We need 960 a year of a piece that grips the inner end of a drone's arm. One sits above each arm and one below, between two flat plates.

Take the drone's centre as datum, with the arm running outward.
- The arm is a thin carbon tube, 16 mm outside and 14 mm inside. It starts at 44 mm and has a 5 mm vertical hole through both walls at 52 mm.
- The plates' inner faces lie 13 mm above and below the tube's axis and end at 80 mm.
- M3 screws cross the stack at 43 and 73 mm, 23 mm apart, each pulling 333 N.
- A 10 mm bundle of wires leaves the tube's inner end and must not chafe.
- A circuit board slides in at 45 degrees to the arm. Keep a channel 18 mm to each side of the centre free for it.

A hard landing bends the arm with 13.7 N m and twists it with 4.5 N m. It may reach 60 °C.

The clamp must hold a thin tube against twist without crushing it. Its split face stops 0.8 mm short of the tube's axis, so two facing pieces never touch and all the screw force grips. With friction of 0.25, 2 × 0.25 × 1,332 N × 8 mm gives 5.3 N m against 4.5. That holds for freshly tightened screws: ABS creeps at 60 °C, and with 15% of the screw force gone the grip is down to 4.5 N m. So the screws must be retightened after the first hot days and checked regularly from then on, with 0.2 N m beyond the drag of their lock nuts. A 4.8 mm peg enters the cross hole as a backup and locates the tube. The seat is fully round, to keep the drilled end from going oval.

The 13.7 N m presses the 35 mm seat with about 4 MPa at its ends, which ABS takes. It is printed with the plate face on the bed.

A lip at the inner end narrows the way to 13.2 mm, so wires rest on plastic and not on the tube's edge. The piece is 40 x 31 mm. Its 5 mm corner radius matters: square corners would stand 16.6 mm from the channel's middle, the rounded ones stand 18.7 mm. A waist between the screws saves plastic.

CAD program (CadQuery, mm):

```python
"""Root clamp, as it lies under the arm; the one above is the same piece turned over.
The origin is on the tube's axis, 59 mm from the drone's centre, and x runs outward."""

import cadquery as cq

TUBE_D = 16
CLAMP_GAP = 1.6
RELIEF_DEPTH = 0.3  # the peg's root is sunk twice this deep into the seat, so that the two are one
PEG_D, PEG_TIP, PEG_CHAMFER = 4.8, 6, 0.4  # a peg in each half clocks the tube and keeps it in; its tip is so far from the tube's axis
LEAD_WAY_D, LIP = 13.2, 4  # a lip keeps the buyer's motor leads off the tube's cut end
LEAD_IN = 0.5
BED_CHAMFER = 0.4
PRINTED_HOLE_D, PRINTED_MOUTH_D = 3.4, 4.2  # M3 clearance and its lead-in
PLATE_GAP = 26
ROOT_SCREW_RADII = (43, 73)
SCREW_SPAN = 23  # across a tube
ROOT_LENGTH, ROOT_WIDTH, ROOT_ROUND = 40, 31, 5
ROOT_RADIUS = 59  # of its middle
ROOT_PEG_RADIUS = 52
WAIST_LENGTH, WAIST_DEPTH = 20, 4  # on each side, between the two pairs of screws
ROOT_SCREWS = [(r, side * SCREW_SPAN / 2) for r in ROOT_SCREW_RADII for side in (-1, 1)]


def seat_peg():
    """It stands on the crown of a seat that lies under the tube's axis."""
    return (
        cq.Workplane("XY")
        .workplane(offset=-PEG_TIP)
        .circle(PEG_D / 2)
        .extrude(PEG_TIP - TUBE_D / 2 - 2 * RELIEF_DEPTH)
        .faces(">Z")
        .edges()
        .chamfer(PEG_CHAMFER)
    )


def half_clamp(length, width, height, corner, peg_at):
    """Half a clamp for an arm's end, under the tube's axis X. The tube comes from +x and ends short of the lip.
    The seat is fully round, so that the tube's cut and drilled end can't be squeezed oval."""
    mouth, r = length / 2, TUBE_D / 2
    block = (
        cq.Workplane("XY")
        .workplane(offset=-height)
        .rect(length, width)
        .extrude(height - CLAMP_GAP / 2)
        .edges("|Z")
        .fillet(corner)
        .faces("<Z")
        .edges()
        .chamfer(BED_CHAMFER)
    )
    seat = (
        cq.Workplane("XY")
        .polyline([(-mouth, 0), (mouth, 0), (mouth, r + LEAD_IN), (mouth - LEAD_IN, r), (LIP - mouth, r), (LIP - mouth, LEAD_WAY_D / 2),
                   (LEAD_IN - mouth, LEAD_WAY_D / 2), (-mouth, LEAD_WAY_D / 2 + LEAD_IN)])
        .close()
        .revolve(360, (0, 0, 0), (1, 0, 0))
    )
    return block.cut(seat).union(seat_peg().translate((peg_at, 0, 0)))


half = half_clamp(ROOT_LENGTH, ROOT_WIDTH, PLATE_GAP / 2, ROOT_ROUND, ROOT_PEG_RADIUS - ROOT_RADIUS)
waist_x = sum(ROOT_SCREW_RADII) / 2 - ROOT_RADIUS
waist = (
    cq.Workplane("XY")
    .pushPoints([(waist_x, -ROOT_WIDTH / 2), (waist_x, ROOT_WIDTH / 2)])
    .slot2D(WAIST_LENGTH, 2 * WAIST_DEPTH)
    .extrude(-PLATE_GAP / 2)
)
clamp = half.cut(waist)
for z, outward in ((-CLAMP_GAP / 2, 1), (-PLATE_GAP / 2, -1)):
    face = cq.Plane(origin=(-ROOT_RADIUS, 0, z), xDir=(1, 0, 0), normal=(0, 0, outward))
    clamp = (
        clamp.copyWorkplane(cq.Workplane(face))
        .pushPoints(ROOT_SCREWS)
        .cskHole(PRINTED_HOLE_D, PRINTED_MOUTH_D, 90)
    )

result = clamp
```
